Design the floor and end frames of a laser interferometer head; 1,000 a year. z is height above the mounting face, x across, y rearward from mid-body (mm).
- Feet: M14 × 1.5, soles 1.5 thick, at (±83.75, −130), (0, 230); M8 mounting screws are parked in them from above
- Optical bench: z 35, M6 at (45.5, 154.5), (−45.5, 71.5), (45.5, −11.5); its magnet, 51 in diameter, hangs through it to z 29.6 at x 0, y 41 to 143
- Sampler: z 47, M3 at (6.5, −151), (−18.5, −169)
- Supply, warm: z 39.2, M4 at (−45.5, −135), (−45.5, −28)
- Cover posts: z 39.2, M4 at (±46, ±185)
- Board bracket: z 48, M4 at (50, 28), (50, 102)
- Cable clip: z 32, M3 at (−57.5, 120)
- End panels: inner faces y ±214, M3 at x ±60, z 35 and x ±51, z 108
- Shutter turret: 46 in diameter, ahead of the front panel, axis at x 0, z 49.5; the panel dips under it at radius 24.3
- Cover: 1.5 sheet, top z 115.7

It carries 2.7 kg, 400 N in shipping shock. Bending swings the beam. Room: 530 × 220 × 130.

Stiffness at low mass settles the shape. The deck steps down into a channel 55 mm wide and 12.5 mm deep, with a 4 mm floor. Ribs 3 mm thick stand 12 mm deep beside it. The section has about 25,000 mm⁴; a flat plate with the same metal, 5.2 mm thick, has 142 × 5.2³/12 = 1,700 mm⁴.

A356, gravity die cast, suits these thin walls and 1,000 pieces a year. Pockets have 2° draft and rounded corners. Both end frames are cast on, so the panels need no separate uprights to align. The cover rests on its four posts. A step inside each frame lies under the cover's ends.

Three lugs reach 25 mm out to carry the feet in round bosses. All mounting pads inside stand proud of the deck, so that milling leaves the deck as cast. The high pads for sampler and bracket are hollow beneath, under 4 mm roofs, to keep the metal even. Two rails, 4 × 84 mm at the root, take the supply's heat into the deck.

The part in CadQuery (millimetres):

```python
"""Base."""

import cadquery as cq
from math import atan, cos, degrees, radians, sin, tan

LENGTH, WIDTH, HEIGHT, TOP_WIDTH = 435, 142, 118, 118
END, SIDE = LENGTH / 2, WIDTH / 2
UNDERSIDE, POCKET, RIM = 14, 26, 29
CHANNEL, DECK = 18, 30.5  # the inside floors
RIB, BAND, BAND_FRONT, WELL_RIB = 3, 61, -140, -176
RIBS = (181, 100, 30, -49, -130)
DRAFT, CORNER, BLEND = 2, 2.5, 1.5
LUG_ROOT, LUG_REACH, LUG_ANGLE = 60, 25, 60
FOOT_X, FOOT_Y, FOOT_SPAN = 83.75, RIBS[-1], 360
FEET = [(FOOT_X, FOOT_Y), (-FOOT_X, FOOT_Y), (0, FOOT_Y + FOOT_SPAN)]
BOSS_D, BOSS_END, FOOT_D, SOLE = 25, 11, 22.3, 1.5
FOOT_THREAD = 14
FOOT_PITCH = 1.5
FOOT_SOCKET = 23
FOOT_DRILL = 25.5
RIB_PADS, PAD_D = [(56.5, FOOT_Y), (-56.5, FOOT_Y)], 9
TOOLING_HOLES, TOOLING_D = [(-5, 177.5), (-5, -134)], 5
PLINTH, PLINTH_TOP = (39.5, 60, 33.6, 96.4), 48  # the hollow under the board's plinth: x from, to, y from, to
WELL, WELL_TOP = (-24.5, 9.5, -172.4, -142.1), 47  # the hollow under the sampler's pedestal
ROOF, WELL_BAR, WELL_BAR_Z = 4, (-10, 0), 39
LEDGE, LEDGE_Z, LEDGE_PAD_D = 3.5, 22, 17
FRAME_DEPTH, FRAME_R = 12.5, 4
LEAN = atan((WIDTH - TOP_WIDTH) / 2 / (HEIGHT - RIM))
REBATE, REBATE_DEPTH, REBATE_Z, WINDOW, SILL, WINDOW_R, DIP_R = 5, 3.5, 30, 8, 33, 16, 25
BENCH_HOLES, BENCH_Z = [(45.5, 154.5), (-45.5, 71.5), (45.5, -11.5)], 35
SAMPLER_HOLES = [(6.5, -151), (-18.5, -169)]
CLIP_HOLE, CLIP_Z = (-57.5, 120), 32
POSTS, POST_Z = [(x, y) for x in (-46, 46) for y in (-185, 185)], 39.2
SUPPLY_X = -45.5
SUPPLY_Y = -81.5
SUPPLY_SPAN = 107
RAIL, RAIL_PITCH = (4, 84), 18  # two rails lead the supply's heat into the deck
SUPPLY_HOLES = [(SUPPLY_X, SUPPLY_Y + s * SUPPLY_SPAN / 2) for s in (-1, 1)]
BRACKET_HOLES = [(50, 28), (50, 102)]
BLIND_THREAD, BLIND_DRILL = 7.5, 9.5
SHEET = 1.5
COVER_SINK = 2.3
COVER_R = 2.5
COVER_GAP = 0.6
SEAT_INSET, SEAT_DEPTH = COVER_SINK + SHEET + COVER_GAP, FRAME_DEPTH + 5  # the cover laps a seat on each frame
PANEL_Y = END - REBATE_DEPTH
PANEL_THREAD = 8.5
PANEL_HOLES = [(s * x, z) for s in (-1, 1) for x, z in ((60, 35), (51, 108))]
TURRET_Z = 49.5


def corners(x0, x1, y0, y1, grow=0):
    x0, x1, y0, y1 = x0 - grow, x1 + grow, y0 - grow, y1 + grow
    return [(x0, y0), (x1, y0), (x1, y1), (x0, y1), (x0, y0)]


def arch(inset, bottom):
    """The end frame's outline, set in by so much."""
    top = HEIGHT - inset
    low, high = (SIDE - inset / cos(LEAN) - (z - RIM) * tan(LEAN) for z in (bottom, top))
    return [(low, bottom), (high, top), (-high, top), (-low, bottom), (low, bottom)]


def drafted(sketch, z0, z1, angle=DRAFT, blend=BLEND):
    """A cast block or pocket: the sketch at z0, narrowing toward z1, where its edges are rounded."""
    block = cq.Workplane(origin=(0, 0, z0)).placeSketch(sketch).extrude(z1 - z0, taper=angle)
    if blend:
        block = block.faces(">Z" if z1 > z0 else "<Z").edges().fillet(blend)
    return block


def drafted_disc(d, z0, z1, angle=DRAFT):
    """A round cast block, d wide at z0 and narrowing toward z1."""
    height = abs(z1 - z0)
    end_radius = d / 2 - height * tan(radians(angle))
    return cq.Workplane(obj=cq.Solid.makeCone(d / 2, end_radius, height, cq.Vector(0, 0, z0), cq.Vector(0, 0, z1 - z0)))


def spread(block, places):
    """A copy of the block at each place."""
    return cq.Workplane().pushPoints(places).eachpoint(lambda loc: block.val().moved(loc))


def rounded(points, radius=CORNER):
    return cq.Sketch().polygon(points).vertices().fillet(radius)


def base_outline(inset=0):
    """The rim's outline with its three lugs, set in by so much."""
    side, end, angle = SIDE - inset, END - inset, radians(LUG_ANGLE)
    root, tip = (LUG_ROOT / 2 - reach / tan(angle) - inset / sin(angle) for reach in (-inset, LUG_REACH - inset))
    right = [
        (side, -end),
        (side, FOOT_Y - root),
        (side + LUG_REACH, FOOT_Y - tip),
        (side + LUG_REACH, FOOT_Y + tip),
        (side, FOOT_Y + root),
        (side, end),
        (root, end),
        (tip, end + LUG_REACH),
    ]
    return right + [(-x, y) for x, y in reversed(right)] + right[:1]


def base_pockets():
    pockets = cq.Sketch().polygon(base_outline(RIB)).rect(2 * FOOT_X, 2 * FEET[2][1], mode="i")
    walls = [(-BAND / 2, BAND / 2, BAND_FRONT, RIBS[0]), (-BAND / 2, BAND / 2, WELL_RIB - RIB / 2, WELL_RIB + RIB / 2),
             (-BAND / 2, RIB - BAND / 2, -END, BAND_FRONT), (BAND / 2 - RIB, BAND / 2, -END, BAND_FRONT),
             (-RIB / 2, RIB / 2, -END, WELL_RIB), (-RIB / 2, RIB / 2, RIBS[0], FEET[2][1])]
    for wall in walls + [(-FOOT_X, FOOT_X, y - RIB / 2, y + RIB / 2) for y in RIBS]:
        pockets = pockets.polygon(corners(*wall), mode="s")
    pockets = pockets.push(FEET).circle(BOSS_D / 2, mode="s").reset()
    pockets = pockets.push(RIB_PADS).circle(PAD_D / 2, mode="s").reset()
    return pockets.clean().vertices().fillet(CORNER)


def slab(points, radius, y0, y1):
    """An upright slab with rounded top corners, its inner face at y1 drafted from the rim up."""
    slope = tan(radians(DRAFT))
    outline = cq.Sketch().polygon(points).vertices(">Y").fillet(radius)
    waste = (
        cq.Workplane("YZ")
        .polyline([
            (y1 + slope, RIM - 1),
            (y1 - (HEIGHT + 1 - RIM) * slope, HEIGHT + 1),
            (y1 + 2, HEIGHT + 1),
            (y1 + 2, RIM - 1),
        ])
        .close()
        .extrude(WIDTH, both=True)
    )
    return cq.Workplane("XZ", origin=(0, y0, 0)).placeSketch(outline).extrude(y0 - y1 - 1).cut(waste)


def end_frame():
    frame = slab(arch(0, RIM), FRAME_R, -END, FRAME_DEPTH - END).edges("not (|Y or <Z)").fillet(BLEND)
    cover_seat = slab(arch(SEAT_INSET, RIM), COVER_R, -PANEL_Y, SEAT_DEPTH - END)
    return frame.union(cover_seat)


def window(front):
    """The opening of an end frame, with the panel's rebate; in front this dips under the turret."""
    opening = drafted(rounded(arch(REBATE, REBATE_Z)), END, PANEL_Y, blend=0)
    if front:
        opening = opening.union(drafted_disc(2 * DIP_R, END, PANEL_Y).translate((0, TURRET_Z, 0)))
    opening = opening.union(drafted(rounded(arch(WINDOW, SILL), WINDOW_R), PANEL_Y, END - SEAT_DEPTH, blend=0))
    opening = opening.rotate((0, 0, 0), (1, 0, 0), 90)
    return opening if front else opening.rotate((0, 0, 0), (0, 0, 1), 180)


def make_casting(stock=0):
    """The base before drilling, with so much stock on the faces that are milled."""
    channel = (
        cq.Sketch()
        .polygon(corners(-BAND / 2, BAND / 2, BAND_FRONT, RIBS[0] + RIB / 2, -RIB))
        .push(TOOLING_HOLES)
        .circle(TOOLING_D + 1, mode="s")
        .reset()
        .clean()
        .vertices()
        .fillet(CORNER)
    )
    bosses = [(BENCH_HOLES, 14, BENCH_Z), (POSTS + SUPPLY_HOLES, 11, POST_Z), (BRACKET_HOLES, 12, PLINTH_TOP), ([CLIP_HOLE], 10, CLIP_Z)]

    casting = drafted(rounded(base_outline(), 1), RIM, UNDERSIDE, angle=1, blend=0)
    frame = end_frame()
    casting = casting.union(frame).union(frame.rotate((0, 0, 0), (0, 0, 1), 180))
    # The deck's edge locates the cover
    deck = arch(SEAT_INSET, RIM)[0][0]
    casting = casting.union(drafted(rounded(corners(-deck, deck, -PANEL_Y + RIB, PANEL_Y - RIB)), RIM, DECK, degrees(LEAN), blend=0))
    for hollow, top in (PLINTH, PLINTH_TOP), (WELL, WELL_TOP):
        casting = casting.union(drafted(rounded(corners(*hollow, RIB), CORNER + RIB), DECK, top + stock, blend=0))
    for places, d, top in bosses:
        casting = casting.union(spread(drafted_disc(d, DECK, top + stock), places))
    rail = drafted(rounded(corners(-RAIL[0] / 2, RAIL[0] / 2, -RAIL[1] / 2, RAIL[1] / 2), BLEND), DECK, POST_Z + stock, blend=0)
    casting = casting.union(spread(rail, [(SUPPLY_X + s * RAIL_PITCH / 2, SUPPLY_Y) for s in (-1, 1)]))
    floor = casting.faces("|Z").filter(lambda f: abs(f.Center().z - DECK) < 0.01).val()
    casting = casting.newObject([e for wire in floor.innerWires() for e in wire.Edges()]).fillet(BLEND)

    casting = casting.cut(drafted(base_pockets(), UNDERSIDE, POCKET))
    casting = casting.cut(drafted(channel, DECK, CHANNEL))
    for hollow, top in (PLINTH, PLINTH_TOP), (WELL, WELL_TOP):
        casting = casting.cut(drafted(rounded(corners(*hollow)), POCKET, top - ROOF))
    casting = casting.union(drafted(rounded(corners(*WELL_BAR, WELL[2] - 2, WELL[3] + 2)), WELL_TOP - ROOF, WELL_BAR_Z, blend=0.5))
    # A ledge backs the dip under the turret
    casting = casting.union(drafted(rounded(corners(1 - BAND / 2, BAND / 2 - 1, 1 - END, RIB + LEDGE - END), 1), POCKET, LEDGE_Z, blend=0.5))
    pad = drafted_disc(LEDGE_PAD_D, POCKET, LEDGE_Z - 1).faces("<Z").edges().fillet(BLEND)
    pad = pad.cut(cq.Workplane("XZ", origin=(0, -1, 0)).rect(2 * LEDGE_PAD_D, 4 * POCKET).extrude(LEDGE_PAD_D))
    casting = casting.union(pad.translate((0, RIB + 0.5 - END, 0)))
    # The collars stop just short of the lugs' ends
    reach = LUG_REACH - 0.4
    limits = drafted(cq.Sketch().rect(2 * (SIDE + reach), 2 * (END + reach)), UNDERSIDE, BOSS_END, blend=0)
    for x, y in FEET:
        collar = drafted_disc(BOSS_D, UNDERSIDE, BOSS_END).translate((x, y, 0)).intersect(limits)
        casting = casting.union(collar.faces("<Z").edges().fillet(0.3))
    casting = casting.union(spread(drafted_disc(FOOT_D + 0.4, BOSS_END, SOLE - stock, angle=1), FEET))
    return casting.cut(window(True)).cut(window(False))


base = make_casting()
through = [(FEET, 9, RIM), (TOOLING_HOLES, TOOLING_D, DECK), (BENCH_HOLES, 6, BENCH_Z), (SAMPLER_HOLES, 3, WELL_TOP), ([CLIP_HOLE], 3, CLIP_Z),
           (FEET, FOOT_THREAD, FOOT_SOCKET), (FEET, FOOT_THREAD - FOOT_PITCH, FOOT_DRILL)]
for places, d, top in through:
    base = base.cut(cq.Workplane().pushPoints(places).circle(d / 2).extrude(top))
for places, top in (POSTS + SUPPLY_HOLES, POST_Z), (BRACKET_HOLES, PLINTH_TOP):
    base = (
        base.copyWorkplane(cq.Workplane(origin=(0, 0, top)))
        .pushPoints(places)
        .cboreHole(3.3, 4, BLIND_THREAD, BLIND_DRILL)
    )
for s in (-1, 1):
    panel = cq.Plane(origin=(0, s * PANEL_Y, 0), xDir=(-s, 0, 0), normal=(0, s, 0))
    base = (
        base.copyWorkplane(cq.Workplane(panel))
        .pushPoints(PANEL_HOLES)
        .cboreHole(2.5, 3, PANEL_THREAD, SEAT_DEPTH)
    )

result = base
```
